The dust fan of our outdoor sweeper blows damp air toward the tail, and the electrics sit on an open shelf close by. Design the duct that takes the air to the vents in the rear panel.

Datum is the filter's middle, on top of the flat aluminium lid that carries the fan. The fan's outlet ends 135 mm aft. It is 100 mm wide, centred 10 mm to the left, and its top is 70 mm up. The rear panel's inside face is 264 mm aft at lid level and leans forward by 18°. Its vents lie between 18 and 105 mm up and reach 104 mm to each side. From 189 mm aft the lid is a tongue 268 mm wide, which ends 263 mm aft; ahead of that it is wider. You may place fixing points on it.

The flow is 6 m³ a minute. The duct must come off for fan service. 300 a year.

The lid is already flat, so it serves as the duct's floor and the part is only a hood with feet.

I fold it from 2 mm aluminium 5052, which bends well and needs no paint in damp air. At 300 a year a laser and a press brake do it without a tool.

Inside it is 214 mm wide and 108 mm high, so it frames the whole vent field. Over the full section the air averages 0.1 m³/s / 0.023 m² = 4.3 m/s. But it leaves the fan at 0.1 m³/s / (0.1 m × 0.07 m) = 14 m/s or more and has only some 120 mm in which to spread, so it still strikes the middle of the panel at about that speed.

The front wall is folded down from the roof and has an opening 102 mm wide and 71 mm high, which passes the fan's outlet with 1 mm of play. The outlet reaches 8 mm inside. The rear end is cut at 19°, close to the panel's slope, and stops 1 to 3 mm short of it.

At each front corner the folds leave a slit about 6 mm wide and 108 mm high between the front wall and the side wall, which by itself would let damp air out near the electrics. Aluminium tape 40 mm wide closes it, from the foot up onto the roof. It is laid on the bench, and stays on the hood when that comes off. The gap at the panel would leak too, so I ask the panel's designer for a soft foam strip 10 mm wide and 5 mm thick on the panel's inside, just clear of the vents, where the edges of the roof, the side walls and the lid meet it. The 1 mm of play round the fan's outlet stays open, so that the hood still slides off. That is some 2.4 cm², where the two slits would be 13 cm².

Feet 26 mm wide carry four 5.5 mm holes for M5 screws, all reached from above once the rear panel is off. With the panel on, it leans over the rear two, only 56 mm above the feet.

The model, in CadQuery:

```python
"""Air duct. Stands on the filter's lid, which is its floor, and leads the fan's damp air to the vents, past the electrics."""

import math
import cadquery as cq

SIDES = (-1, 1)  # left, right
GROOVE_Z = 461
BEND = 1.25  # inside radius of a fold, in thicknesses
CLEAR = {3: 3.4, 4: 4.5, 5: 5.5, 6: 6.6, 8: 9, 10: 11, 12: 13.5, 14: 15.5}


def corners(x, y, centre=(0, 0)):
    return [(centre[0] + a * x, centre[1] + b * y) for a in SIDES for b in SIDES]


DECK_Z = 448
DECK_T = 6
DECK_TOP = DECK_Z + DECK_T
FILTER_X = 990
FILTER = (320, 440, 100)
SEAL_GAP = 8
BOX_H = FILTER[2] + 2 * SEAL_GAP - DECK_T
LID_T = 3
FAN_OUTLET = (135, -10, 100, 70)  # its end, middle, width and top
AIR_DUCT_T, AIR_DUCT_FROM, AIR_DUCT_HALF, AIR_DUCT_H, AIR_DUCT_FOOT, AIR_DUCT_BOLTS = 2, 130, 108, 110, 26, corners(20, 124, (225, 0))
PANEL_LEAN = 18
PANEL_T = 2
PANEL = (1290, GROOVE_Z + 1)  # x and z of its foot


def panel_back(z):
    """The x of the rear panel's back at a height."""
    lean = math.radians(PANEL_LEAN)
    foot_x = PANEL[0] - PANEL_T * math.cos(lean)
    foot_z = PANEL[1] - PANEL_T * math.sin(lean)
    return foot_x - (z - foot_z) * math.tan(lean)


def air_duct_end(height):
    """From the filter's middle, at a height over its lid."""
    return round(panel_back(DECK_TOP + BOX_H + LID_T + height) - FILTER_X - 1)


(_, middle, width, outlet), leg = FAN_OUTLET, AIR_DUCT_HALF
low, high = air_duct_end(6), air_duct_end(AIR_DUCT_H)
t, h = AIR_DUCT_T, AIR_DUCT_H
inside, outside = BEND * t, (BEND + 1) * t  # radii of the folds
outer, inner = leg + t / 2, leg - t / 2  # faces of the side walls

# the right half of the folded sheet, then the left
duct = (
    cq.Workplane("YZ", origin=(AIR_DUCT_FROM, 0, 0))
    .moveTo(0, h)
    .lineTo(outer - outside, h)
    .tangentArcPoint((outer, h - outside), relative=False)
    .lineTo(outer, t + inside)
    .tangentArcPoint((outer + inside, t), relative=False)
    .lineTo(leg + AIR_DUCT_FOOT, t)
    .lineTo(leg + AIR_DUCT_FOOT, 0)
    .lineTo(inner + outside, 0)
    .tangentArcPoint((inner, outside), relative=False)
    .lineTo(inner, h - t - inside)
    .tangentArcPoint((inner - inside, h - t), relative=False)
    .lineTo(0, h - t)
    .close()
    .extrude(low - AIR_DUCT_FROM)
    .mirror("XZ", union=True)
)

front = AIR_DUCT_FROM - 4  # middle of the front wall
strip = (
    cq.Workplane("XZ")
    .moveTo(front - t / 2, 0.5)
    .lineTo(front - t / 2, h - outside)
    .tangentArcPoint((front - t / 2 + outside, h), relative=False)
    .lineTo(high, h)
    .lineTo(high, h - t)
    .lineTo(front + t / 2 + inside, h - t)
    .tangentArcPoint((front + t / 2, h - t - inside), relative=False)
    .lineTo(front + t / 2, 0.5)
    .close()
    .extrude(leg - 6, both=True)
)
duct = duct.union(strip)  # aluminium tape closes the front corners

# the rear end leans with the panel
lean_cut = (
    cq.Workplane("XZ")
    .polyline([(low, 6), (low, AIR_DUCT_H), (high, AIR_DUCT_H), (high, AIR_DUCT_H - 6)])
    .close()
    .extrude(leg + AIR_DUCT_T, both=True)
)

# opening for the fan's outlet
opening = (
    cq.Workplane("YZ", origin=(front, middle, 0))
    .placeSketch(cq.Sketch().rect(width + 2, 2 * outlet + 2).vertices().fillet(2))
    .extrude(AIR_DUCT_T, both=True)
)

bolts = cq.Workplane("XY").pushPoints(AIR_DUCT_BOLTS).circle(CLEAR[5] / 2).extrude(AIR_DUCT_T)

result = duct.cut(lean_cut).cut(opening).cut(bolts)
```
